A joint drive has three spur stages. This part receives torque from the second stage's wheel and drives the output wheel. Heights start at the closed end of the lower bush's seat.

- Bushes: PTFE-lined, 6 mm bore, at 0 to 4 mm and 35.5 to 39.5 mm. The upper seat is closed at 39.5 mm.
- Output wheel: 47 teeth, module 1, profile shift −0.3, 30 mm away, with teeth from 4.5 to 16.5 mm.
- Second-stage wheel: hexagonal bore 9 mm across flats, from 17 to 22.5 mm, bonded on. It goes on from above.
- From 23 to 28.6 mm another wheel's teeth pass 4.4 mm from this part's axis.
- Torque: 17 N m at most, in both directions.
- Greased, in a closed housing. 40 a year.

The centre distance and the 47-tooth wheel leave 13 teeth. I shift their profile by +0.3, which strengthens the root of so small a pinion. The tooth force is 17 N m / 6.5 mm = 2.6 kN, so pinion and shaft are one piece of 16MnCr5, turned, milled, hobbed and case-hardened, with ground journals.

The pinion is 13 mm long and covers the wheel's teeth with 0.5 mm to spare at each end. Above it, the hexagon measures 8.92 mm across flats. Its corners lie inside the 11.1 mm root circle, so the hob runs out over it, and the pinion's end face becomes the wheel's seat.

Where the other wheel passes, the shaft drops to 7.6 mm diameter and keeps 0.6 mm clear. The journals are 5.96 mm. The lower one carries about three quarters of the pinion's load, because the pinion sits next to it. The shoulders leave 0.3 mm between the bushes, but the shaft's upper end, at 39.3 mm, meets the closed seat first, so the end play is 0.2 mm. Spur teeth give no thrust, so that end touches only lightly.

The model, in CadQuery:

```python
"""Second shaft. The closed end of the lower bush's seat, the brief's zero height, is at z = 15.5."""

import math
import cadquery as cq

LEAD = 0.4  # lead-in of seats and shaft ends
PLAY = 0.04
HEX_PLAY = 0.08
FLOOR_Z = 19
BASE_Z = 51.5
STAGE3_Z, STAGE2_Z, STAGE1_Z = 19.5, 32.5, 38.5
STAGE3 = (1, 13, 47)
SHIFT, BACKLASH = 0.3, 0.06
JOURNAL_D = 6
BUSH_SEAT = 3.5
BUSH_L = 4
WHEEL_HEX = 9


def polar(r, angle):
    return (r * math.cos(math.radians(angle)), r * math.sin(math.radians(angle)))


def tip(module, teeth, shift=0.0):
    return module * (teeth + 2 + 2 * shift)


def level(z):
    return cq.Workplane("XY", origin=(0, 0, z))


def stepped(z0, *steps, lead=LEAD):
    """Half section (r, z) of a round piece: from z0 upward, steps of (diameter, top), with chamfered ends."""
    points, z = [], z0
    for d, top in steps:
        points += [(d / 2, z), (d / 2, top)]
        z = top
    (first, _), (last, _) = points[0], points[-1]
    points = [(first - lead, z0), (first, z0 + lead), *points[1:-1], (last, z - lead), (last - lead, z)]
    return [(0, z0), *points, (0, z)]


def hexagon_flats(flats, z0, z1):
    return level(z0).circle(flats).polygon(6, flats / math.cos(math.pi / 6)).extrude(z1 - z0)


def gear_gap(module, teeth, shift, z0, z1):
    """One gap of a 20 degree spur gear, centred on +x."""
    pressure = math.radians(20)
    pitch = module * teeth / 2
    base, root, top = pitch * math.cos(pressure), pitch + module * (shift - 1.25), pitch + module * (shift + 1.05)
    thick = module * (math.pi / 2 + 2 * shift * math.tan(pressure)) - BACKLASH

    def flank(r, hand):
        roll = math.acos(min(base / r, 1))
        tooth = thick / (2 * pitch) + math.tan(pressure) - pressure - math.tan(roll) + roll
        return polar(r, hand * (180 / teeth - math.degrees(tooth)))

    # the root lies inside the base circle, so each flank starts with a radial line
    middle = 0.6 * base + 0.4 * top
    return (
        level(z0)
        .moveTo(*flank(root, 1))
        .lineTo(*flank(base, 1))
        .threePointArc(flank(middle, 1), flank(top, 1))
        .lineTo(top + module, 0)
        .lineTo(*flank(top, -1))
        .threePointArc(flank(middle, -1), flank(base, -1))
        .lineTo(*flank(root, -1))
        .close()
        .extrude(z1 - z0)
    )


JOURNAL, SHAFT_ENDS = JOURNAL_D - PLAY, (FLOOR_Z - BUSH_SEAT + 0.3, BASE_Z + BUSH_SEAT - 0.2)
UPPER_BUSH_Z = BASE_Z + BUSH_SEAT - BUSH_L
SECOND_SHAFT_PROFILE = stepped(SHAFT_ENDS[0], (JOURNAL, STAGE3_Z), (tip(*STAGE3[:2], SHIFT), STAGE2_Z), (10.2, STAGE1_Z - 0.5),
                               (7.6, UPPER_BUSH_Z - 0.3), (JOURNAL, SHAFT_ENDS[1]))

piece = cq.Workplane("XZ").polyline(SECOND_SHAFT_PROFILE).close().revolve(360, (0, 0), (0, 1))

# a tooth points along +x
teeth = STAGE3[1]
gap = gear_gap(*STAGE3[:2], SHIFT, STAGE3_Z, STAGE2_Z)
for i in range(teeth):
    piece = piece.cut(gap.rotate((0, 0, 0), (0, 0, 1), (i + 0.5) * 360 / teeth))

piece = piece.cut(hexagon_flats(WHEEL_HEX - HEX_PLAY, STAGE2_Z, STAGE1_Z))

result = piece
```
